A robot arm's turret needs a bottom member that ties its frame to the servo that turns it. Datum is the servo's vertical axis, x forward.

Below lies a four-armed plastic horn with M2 holes on a 13 mm radius, its arms at 45 degrees to x; its centre screw has a 4 mm head and must stay reachable from above. Upright plates, 3 mm thick, close the frame front and rear, with inner faces at x = 17 and x = -31. Each has a 16.2 x 3.2 mm slot, centred on y = 0, at this member's level. The frame's side walls are 22.5 mm each side of the axis. A 3 mm thick upright also stands on this member, its foot 6 mm long from x = 6.5 to 12.5 and centred on y = 1.6. The arm tips the joint with 0.18 N m, and the servo can stall at the same torque. One per car, 1,000 cars a year, indoors.

Everything here meets in one plane, so a laser-cut plate of 3 mm acrylic does it, with the frame located by tabs.

The body fills the 48 mm between the end plates. A 16 mm wide tab at each end passes through a plate and finishes flush, its corners rounded by 1 mm to lead in. The body is 33 mm wide, which leaves 6 mm to each side wall.

Four 2.2 mm holes match the horn. Their distance from the tipping axis is 13 × sin 45° = 9.2 mm, so 0.18 N m puts about 180/(4 × 9.2) = 4.9 N on each screw. A 5.5 mm hole in the middle lets the centre screw's head and a driver through.

The upright's foot gets a slot of 6.2 x 3.2 mm. Across the holes and this slot some 25 mm of width remains, and the full moment there gives about 180/(25.4 × 9/6) = 4.7 MPa, which acrylic bears easily.

CAD program (FreeCAD, mm):

```python
"""Turret floor."""

import math

import FreeCAD as App
import Part
from FreeCAD import Vector

SHEET = 3  # black cast acrylic, gauged to 0.1 either way: all flat pieces
PLAY = 0.2  # in slots, and between links that move on each other
LAYER = SHEET + PLAY
M2_HOLE = 2.2
TAB_R = 1  # the corners of a tab lead it into its slot
HORN_SCREW_R = 13
TURRET_HALF = 25.5
CROSS_X = (-32.5, 18.5)
FLOOR_HALF, FLOOR_TAB = 16.5, 16
CROSS_ARMS, CROSS_TURN = 4, 45  # the turret's horn
SUPPORT_FOOT = (6.5, 12.5)
Y_RODS = -TURRET_HALF + LAYER
Y_ELBOW_PLATE = Y_RODS + LAYER
Y_RIGHT_BEAM = Y_ELBOW_PLATE + LAYER
Y_CRANK = -Y_RIGHT_BEAM - SHEET
Y_DRIVE_ROD = Y_CRANK - LAYER
Y_LEFT_FOREARM = Y_DRIVE_ROD - LAYER
Y_LEFT_BEAM = Y_LEFT_FOREARM - LAYER
Y_SUPPORT = Y_LEFT_BEAM - LAYER


def span(x0, x1, y0, y1, radius):
    """A flat piece of the sheet, with rounded corners."""
    plate = Part.makeBox(x1 - x0, y1 - y0, SHEET, Vector(x0, y0, 0))
    corners = [e for e in plate.Edges if e.BoundBox.ZLength > SHEET / 2]
    return plate.makeFillet(radius, corners)


rear, front = CROSS_X
floor = span(rear + SHEET / 2, front - SHEET / 2, -FLOOR_HALF, FLOOR_HALF, 1)
tabs = span(rear - SHEET / 2, front + SHEET / 2, -FLOOR_TAB / 2, FLOOR_TAB / 2, TAB_R)
floor = floor.fuse(tabs).removeSplitter()

slot = Part.makeBox(
    SUPPORT_FOOT[1] - SUPPORT_FOOT[0] + PLAY,
    LAYER,
    SHEET,
    Vector(SUPPORT_FOOT[0] - PLAY / 2, Y_SUPPORT - PLAY / 2, 0),
)
cuts = [slot, Part.makeCylinder(2.75, SHEET)]  # reaches the horn's centre screw
for i in range(CROSS_ARMS):
    angle = math.radians(CROSS_TURN + i * 360 / CROSS_ARMS)
    centre = Vector(HORN_SCREW_R * math.cos(angle), HORN_SCREW_R * math.sin(angle), 0)
    cuts.append(Part.makeCylinder(M2_HOLE / 2, SHEET, centre))

result = floor.cut(cuts)
Part.show(result)
```
